Closes the underside of a drone's hollow arm, holds a lamp board in it, and comes off for repairs. Datum: the arm's fold axis, x toward the motor, z = 0 at the motor cup's underside. In mm.

- Arm channel, between its walls: y -5.0 to 2.3 at x 14, y -5.0 to 2.4 at x 20, y -5.1 to 5.6 at x 25, y -5.2 to 4.0 at x 88, and y -4.5 to 3.9 where it opens into the motor cup. Its underside falls from z 4.2 at x 14 to 4.0 at x 25 and 3.1 at x 88, then to 0.3 at x 95.
- The first 14 belong to the hinge and its wires.
- Motor cup: centred at x 106, 22.2 inside.
- Screws, 1.7 mm, go up at (46, -0.2) and (113.4, 1.6). No head may stand proud.
- Lamp board: underside at z 6.2, with a screw hole at x 46 and a 1.5 hole 22 further out.
- Lamp lens: in a notch in the wall on the -y side, x 50 to 75, open below. The cover keeps it in, under a 1 mm flange that runs along the wall's inside, 1.25 above the arm's underside.
- A landing leg's tongue is clamped at the outer screw, from z 2.5 up.
- Outdoor use; 50,000 a year.

It is a lid with little load, so ABS is enough, in a UV-stabilised grade for outdoor use, moulded as one strip that follows the arm's underside and ends in a disc. The strip is 1.2 mm thick and sits between the arm's walls with about 0.2 mm free on each side, and about 0.1 mm beside the lamp lens and at the cup's mouth, so the walls hide its edge. Its upper face keeps the lens in, with 0.05 mm of play under the flange. The disc is 21.85 mm across and fits the motor cup with at least 0.1 mm all round.

Both screw heads, 1.4 mm high, sink into wells 3.6 mm wide. The inner well is 1.5 mm deep. The outer one is 1.3 mm deep, but the disc lies 0.2 mm inside the cup, so the head still ends 0.1 mm short of the cup's underside. Over each well a 5.6 mm boss leaves a 1 mm floor under the head.

These bosses do a second job. The inner one ends at z 6.2, where the lamp board rests, so one screw holds board and cover. The outer one ends at z 2.5 and clamps the leg's tongue.

A small pad supports the board's far end, and a 1.3 mm peg enters its 1.5 mm hole to keep it from turning. The strip starts at x 14.5, clear of the hinge.

CAD program (build123d, mm):

```python
"""Front left cover. x and y are the brief's; the brief's z = 0, the motor cup's underside, is z = 30 here."""

from functools import cache
from math import cos, hypot, radians, tan
from build123d import *

WALL = 1.2
SCREW_HOLE = 1.9
HEAD_WELL, WELL_DEPTH, WELL_FLOOR, WELL_BOSS = 3.6, 1.5, 1.0, 5.6
KNUCKLE_OVER = 2.8
DETENT_SPRING = dict(wire=0.6, outer=3.8, active_coils=3.5, free_length=6.5, fitted_length=5.2)
FRONT_DETENT_SPRING = dict(DETENT_SPRING, active_coils=7.5, free_length=11.5, fitted_length=7.7)
ARMS = {
    "front": dict(pivot=(36, -31, 44.6), lean=9, under=7.2, heading=-25, length=106, pod=30, swing=1, fold=113.6, window=118, pin=(5.5, -11.5), head=4.8, lamp=(50, 75, -1), cover=14.5, screw=46, spring=FRONT_DETENT_SPRING,
                  rows=[(0, -5.6, 3.5, None, None), (11, -6.2, 3.5, None, None), (13, -6.2, 3.5, 34.2, None), (20, -6.2, 3.6, 34.1, None), (25, -6.3, 6.8, 34, 47.6),
                        (88, -6.4, 5.2, 33.1, 47), (95, -5.8, 5.2, 30.3, 45), (97, -5.8, 5.2, 30.3, 45)]),
    "rear": dict(pivot=(36, 66.5, 38.4), lean=11, under=4.4, heading=21.5, length=113, pod=24.8, swing=-1, fold=109, window=114, pin=(-8.9, 4.8), head=5.6, lamp=(55, 80, 1), cover=14, screw=51, spring=DETENT_SPRING,
                 rows=[(0, -4.4, 5, None, None), (16, -4.4, 5.6, None, None), (23, -5.2, 6.6, 29.8, 41.6), (30, -5.2, 6.8, 29.2, 41.6),
                       (95.5, -5, 7.4, 27, 42), (102, -5, 6, 25.1, 39.8), (104, -5, 6, 25.1, 39.8)]),
}
POD_D = 24.6
POD_TURN = 12
POD_SCREW_R = 7.6
LAMP_PEG = 22
AXES = {"x": (Plane.YZ, 1), "y": (Plane.XZ, -1), "z": (Plane.XY, 1)}
CUT = Mode.SUBTRACT


def slope(degrees):
    return tan(radians(degrees))


def span(u0, u1, v0, v1, r=0):
    """The corners of a rectangle between two pairs of limits."""
    return [(u0, v0, r), (u1, v0, r), (u1, v1, r), (u0, v1, r)]


def around(u, v, width, height, r=0):
    return span(u - width / 2, u + width / 2, v - height / 2, v + height / 2, r)


def profile(corners, inset=0):
    """A face from corners (u, v) or (u, v, radius), with its outline moved in by inset."""
    turning = sum(a[0] * b[1] - a[1] * b[0] for a, b in zip(corners, corners[1:] + corners[:1]))
    corners, marks = corners if turning > 0 else corners[::-1], []
    for before, here, after in zip(corners[-1:] + corners[:-1], corners, corners[1:] + corners[:1]):
        into, out = ((Vector(q[:2]) - Vector(p[:2])).normalized() for p, q in ((before, here), (here, after)))
        at = Vector(here[:2]) + Vector(-into.Y - out.Y, into.X + out.X) * (inset / (1 + into.dot(out)))
        if len(here) > 2 and here[2]:
            r = max(here[2] - inset * (1 if into.cross(out).Z > 0 else -1), 0.15)
            reach = r * slope(into.get_angle(out) / 2)
            marks.append((at - into * reach, at + (out - into).normalized() * (hypot(r, reach) - r), at + out * reach))
        else:
            marks.append((at,))
    edges = []
    for here, after in zip(marks, marks[1:] + marks[:1]):
        if len(here) > 1:
            edges.append(Edge.make_three_point_arc(*here))
        edges.append(Edge.make_line(here[-1], after[0]))
    return Face(Wire(edges))


def flat_sided(lofted):
    """A loft whose flat sides are true planes."""
    def true_face(face):
        corners = [Vector(v) for v in face.vertices()]
        normal = face.normal_at()
        flat = face.geom_type == GeomType.BSPLINE and len(corners) == 4 and all(abs((c - face.center()).dot(normal)) < 1e-7 for c in corners)
        return Face(Wire([Edge.make_line(e @ 0, e @ 1) for e in face.edges()])) if flat else face

    return Solid(Shell([true_face(face) for face in lofted.faces()]))


def prism(corners, start, end, draft=0, axis="z"):
    """A sketch at start, extruded to end; it narrows by the draft on its way."""
    plane, way = AXES[axis]
    first = plane.offset(way * start) * profile(corners)
    if not draft:
        return Solid.extrude(first, plane.z_dir * (way * (end - start)))
    last = plane.offset(way * end) * profile(corners, abs(end - start) * slope(draft))
    return flat_sided(Solid.make_loft([first.outer_wire(), last.outer_wire()], ruled=True))


def peg(u, v, start, end, d, draft=0, axis="z"):
    """A round feature of diameter d at start, which narrows by the draft toward end."""
    plane, way = AXES[axis]
    height = abs(end - start)
    base = Plane(plane.from_local_coords((u, v, way * start)), z_dir=plane.z_dir * (way * (end - start)))
    return Solid.make_cone(d / 2, d / 2 - height * slope(draft), height, base) if draft else Solid.make_cylinder(d / 2, height, base)


def ruled(sections):
    """A loft with straight sides through sections, each a list of points."""
    return flat_sided(Solid.make_loft([Wire.make_polygon(s) for s in sections], ruled=True))


def hinge_level(arm, y, w):
    """The height at y of the plane that lies w along the fold's axis."""
    return arm["pivot"][2] + w / cos(radians(arm["lean"])) + (y - arm["pivot"][1]) * slope(arm["lean"])


def arm_frame(arm):
    return Pos(*arm["pivot"][:2]) * Rot(0, 0, arm["heading"])


def pod_frame(arm):
    return Pos(arm["length"], 0, arm["pod"]) * Rot(0, 0, POD_TURN)


def arm_level(arm, u, v, z, top):
    """A row's bottom or top at v: the given height, or just inside the knuckle's face."""
    y = (arm_frame(arm) * Pos(u, v)).position.Y
    return hinge_level(arm, y, KNUCKLE_OVER - 0.15 if top else 0.15 - arm["under"]) if z is None else z


def arm_row(arm, u):
    """Front, back and bottom of the arm at u."""
    for a, b in zip(arm["rows"], arm["rows"][1:]):
        if a[0] <= u <= b[0]:
            return tuple(None if None in (p, q) else p + (q - p) * (u - a[0]) / (b[0] - a[0]) for p, q in zip(a[1:4], b[1:4]))


def arm_layer(arm, rows, inset, low, high):
    """A layer that follows the arm's underside from low to high above it."""
    return ruled([[(u, v, arm_level(arm, u, v, z0, False) + h) for v, h in ((front + inset, low), (back - inset, low), (back - inset, high), (front + inset, high))] for u, front, back, z0, *_ in rows])


def lamp_level(arm):
    """The underside of the lamp board."""
    return round(arm_row(arm, arm["screw"])[2] + WELL_DEPTH + WELL_FLOOR, 1)


def arm_middle(arm):
    return round(sum(arm_row(arm, arm["screw"] + LAMP_PEG / 2)[:2]) / 2, 1)


def cover_rows(arm):
    start = arm["cover"]
    return [(start, *arm_row(arm, start)), *(row for row in arm["rows"] if row[0] > start)]


def cover_wells(arm):
    seat = lamp_level(arm) - WELL_FLOOR
    return [peg(arm["screw"], arm_middle(arm), seat - 3, seat, HEAD_WELL), pod_frame(arm) * peg(POD_SCREW_R, 0, -1, WELL_DEPTH, HEAD_WELL)]


@cache
def cover_piece(kind):
    """The strip that closes the left arm and its pod from below."""
    arm = ARMS[kind]
    pod, at, level = pod_frame(arm), (arm["screw"], arm_middle(arm)), lamp_level(arm)
    rest = at[0] + LAMP_PEG - 1.2, at[1]
    with BuildPart() as cover:
        add(arm_layer(arm, cover_rows(arm), WALL + 0.25, 0, WALL))
        add(pod * peg(0, 0, 0.2, 1.6, POD_D - 2 * WALL - 0.35))
        add([peg(*at, level - 2, level, WELL_BOSS), pod * peg(POD_SCREW_R, 0, 1, WELL_DEPTH + WELL_FLOOR, WELL_BOSS)])
        add([prism(around(*rest, 4.6, 2, 0.5), level - 2.2, level), peg(at[0] + LAMP_PEG, at[1], level, level + 1.2, 1.3)])
        add([*cover_wells(arm), peg(*at, level - 2, level, SCREW_HOLE), pod * peg(POD_SCREW_R, 0, 0, 3, SCREW_HOLE)], mode=CUT)
    return cover.part


result = cover_piece('front')
```
